Someone kneeling beside a 240 kg machine turns this wheel by hand to screw a levelling foot down. Each machine has four, so 4,000 are needed a year.

Datum: the stem's axis, and z = 0 on top of the floor pad, which stands still while the wheel turns.
- The wheel is pressed onto a knurled steel seat, 12.05 mm in diameter, from z = 0 to 29.5. An M16 thread follows above.
- Torque: 4 N·m, with the machine resting on two feet. The stem carries the weight, not the wheel.
- With the foot fully raised, a fixed nut 35 mm in diameter comes down to z = 36, and the cabinet's skirt to z = 45.
- A castor sweeps to within 52 mm of the axis. The end of its rail stands 50 mm from the axis and, with the foot fully raised, reaches down to z = 28.
- Damp floor, room temperature.

Four thousand a year pays for a mould, and glass-filled PA6 stands damp floors and hard hands. The wheel has to grip the stem low down yet offer a rim that fingers can reach, while a fixed nut dips into its middle. So it is a cup: a 50 mm hub that flares to an 85 mm rim, 44 mm high, open at the top for the nut.

At 85 mm, 4 N·m takes 47 N on each side of the rim. The rim stays 7 mm clear of the rail and 9 mm clear of the castor.

The boss has an 11.9 mm bore and is 29 mm long. At its bore the torque makes 4,000 / 5.95 = 670 N, spread over 1,080 mm², or 0.6 MPa. The floor and six ribs carry it from boss to cup.

The bore is 11.9 mm, ±0.05 mm, because a 12 mm one would make the press too light. The seat would be only 0.05 mm larger than the bore; a moulded bore varies by about ±0.05 mm, and damp swells it by some 0.03 mm more, so the widest would be 0.03 mm loose and the wheel would slip on its stem. At 11.9 mm the widest still keeps 0.07 mm of press.

Walls are 3 mm at the floor and boss, 3.3 mm at the hub's side, 3.6 mm at the flare, and about 4 mm at the rim. The ribs are 2 mm at the root, thinner than the wall, to limit sink marks.

The part in CadQuery (millimetres):

```python
"""Foot handwheel. Here z = 0 is its underside, 0.5 mm above the top of the floor pad."""

import math

import cadquery as cq

STEM_SEAT_D = 12
STEM_SEAT_L = 38.5
WHEEL_BORE = 11.9  # within 0.05, so that it always grips the 12.05 knurl
WHEEL_D, WHEEL_WAIST_D, WHEEL_HUB_D, WHEEL_H, WHEEL_WAIST_H = 85, 75, 50, 43, 21
WHEEL_RIM = 4  # an even wall for the mould
WHEEL_WALL, WHEEL_RIBS, WHEEL_RIB = 3, 6, (2, 14, 0.8)  # a rib's root, height and fillet
TENON_L = 9
WHEEL_CLEAR = 0.5
WHEEL_BOSS_H = STEM_SEAT_L - TENON_L - WHEEL_CLEAR


def outline(*corners):
    """A sketch through corners (u, v), or (u, v, radius) for rounded ones."""
    points = [corner[:2] for corner in corners]
    sketch = cq.Sketch().polygon(points + points[:1])
    for u, v, radius in (corner for corner in corners if len(corner) == 3):
        sketch.reset().vertices(cq.selectors.NearestToPointSelector((u, v, 0))).fillet(radius)
    return sketch.reset()


def turn(*profile):
    """Revolves corners (r, z) about z."""
    return cq.Workplane("XZ").placeSketch(outline(*profile)).revolve(360, (0, 0, 0), (0, 1, 0))


top, waist, hub, wall = WHEEL_D / 2, WHEEL_WAIST_D / 2, WHEEL_HUB_D / 2, WHEEL_WALL
boss_r, boss_h, (rib_t, rib_h, rib_fillet) = STEM_SEAT_D / 2 + wall, WHEEL_BOSS_H, WHEEL_RIB
rib_top = wall - 0.5 + rib_h


def is_rib_root(edge):
    """Whether an edge joins a rib to the boss, the floor or the cup."""
    centre = edge.Center()
    pitch = 360 / WHEEL_RIBS
    off_rib = abs(math.degrees(math.atan2(centre.y, centre.x)) % pitch - pitch / 2)
    return (
        boss_r - 1 < math.hypot(centre.x, centre.y) < hub - wall
        and off_rib < 8
        and wall - 0.1 < centre.z < rib_top + 0.1
        and (edge.geomType() != "LINE" or centre.z < wall + 0.1)  # a rib's top edges stay sharp
    )


wheel = turn(
    (WHEEL_BORE / 2, 0), (hub - 2, 0, 3), (hub, WHEEL_WAIST_H - 3, 2), (waist, WHEEL_WAIST_H, 4), (top, WHEEL_H, 1.5),
    (top - WHEEL_RIM, WHEEL_H + 1, 1), (waist - wall, WHEEL_WAIST_H + wall, 2), (hub - wall, WHEEL_WAIST_H, 3), (hub - 2 - wall, wall, 1.2),
    (boss_r + 0.3, wall, 1.2), (boss_r, boss_h), (WHEEL_BORE / 2, boss_h),
)
ribs = (  # ribs from the boss to the cup
    cq.Workplane("XY", origin=(0, 0, wall - 0.5))
    .polarArray((boss_r + hub - wall) / 2 - 0.5, 180 / WHEEL_RIBS, 360, WHEEL_RIBS)
    .rect(hub - wall - boss_r + 1, rib_t)
    .extrude(rib_h, taper=0.6)
)
wheel = wheel.union(ribs)
wheel = wheel.edges().filter(is_rib_root).fillet(rib_fillet)

result = wheel
```
